- Closes the motor mount in a prosthetic thumb and keeps the lead screw from being pulled out.
- Datum: the gearhead's face, distances toward the screw's free end.
- Mount: M10 × 0.5 inside thread from 8.9 to 12 mm, where the mount ends. Nothing may stand out beyond it.
- Screw: its collar, 7.5 mm across, ends at 9.6 mm. A smooth 3.99 mm journal follows. The screw runs on through this part and ends at 32 mm.
- When the thumb opens, the collar rubs on this part with about 66 N at up to 750 rpm, for a second at a time.
- The screw's end play must be adjustable at assembly.
- Grease at assembly only.
- One per hand, 120 a year.

The thumb opens with little force, so a second ball bearing isn't needed here. A threaded bronze disc serves as the plain bearing. The collar's ring on it measures 31 mm², and 66 N gives 2.1 MPa, light work for greased phosphor bronze.

The disc reaches from 9.7 to 11.8 mm. That leaves 0.1 mm of end play and sets its outer face 0.2 mm inside the mount's end. Its fine thread sets the play closely: a tenth of a turn moves it 0.05 mm. The disc also needs room to move outward: where mount, bearing and collar together come out 0.2 mm long, as ordinary tolerances allow, one that is flush at nominal size would stand out by 0.2 mm. This one, 2.1 mm thick, then ends flush.

The disc tightens against no shoulder, and when the thumb opens, the collar's drag turns it outward. At a friction of 0.15, 66 N on a mean radius of 2.88 mm gives about 29 N mm. The thread alone can't be trusted with that, so medium thread lock goes on it, clean of grease, and the play is set before this cures.

The 4.03 mm bore also steadies the journal. Thrust face, thread and bore are turned in one chucking, so the face is square to the screw.

A slot 1.7 mm wide and 0.7 mm deep across the outer face takes a forked driver, and leaves 1.4 mm of metal beneath. The fork straddles the screw, so its gap must be over 4 mm wide and at least 21 mm deep.

The model, in FreeCAD:

```python
"""Mount cap."""

import FreeCAD as App
import Part
from FreeCAD import Vector

RUNNING = 0.03
END_PLAY = 0.1
THRUST_BEARING = (4, 9, 4)  # F4-9M: bore, outside, height
COLLAR_WIDTH = 1
SCREW_D = 4
MOUNT_LENGTH = 12
MOUNT_WEB = 4.6
BEND_COLLAR = MOUNT_WEB + THRUST_BEARING[2]
CAP_THREAD = 10
CAP_SLOT = (1.7, 0.7)
CAP_START = BEND_COLLAR + COLLAR_WIDTH + END_PLAY
CAP_END = MOUNT_LENGTH - 0.2  # room to move outward when the play is set

# set to the end play and held by medium thread lock
start = Vector(0, 0, CAP_START)
cap = Part.makeCylinder(CAP_THREAD / 2, CAP_END - CAP_START, start)
cap = cap.cut(Part.makeCylinder((SCREW_D + RUNNING) / 2, CAP_END - CAP_START, start))
slot_width, slot_depth = CAP_SLOT
cap = cap.cut(
    Part.makeBox(
        2 * CAP_THREAD,
        slot_width,
        slot_depth,
        Vector(-CAP_THREAD, -slot_width / 2, CAP_END - slot_depth),
    )
)

result = cap
Part.show(result)
```
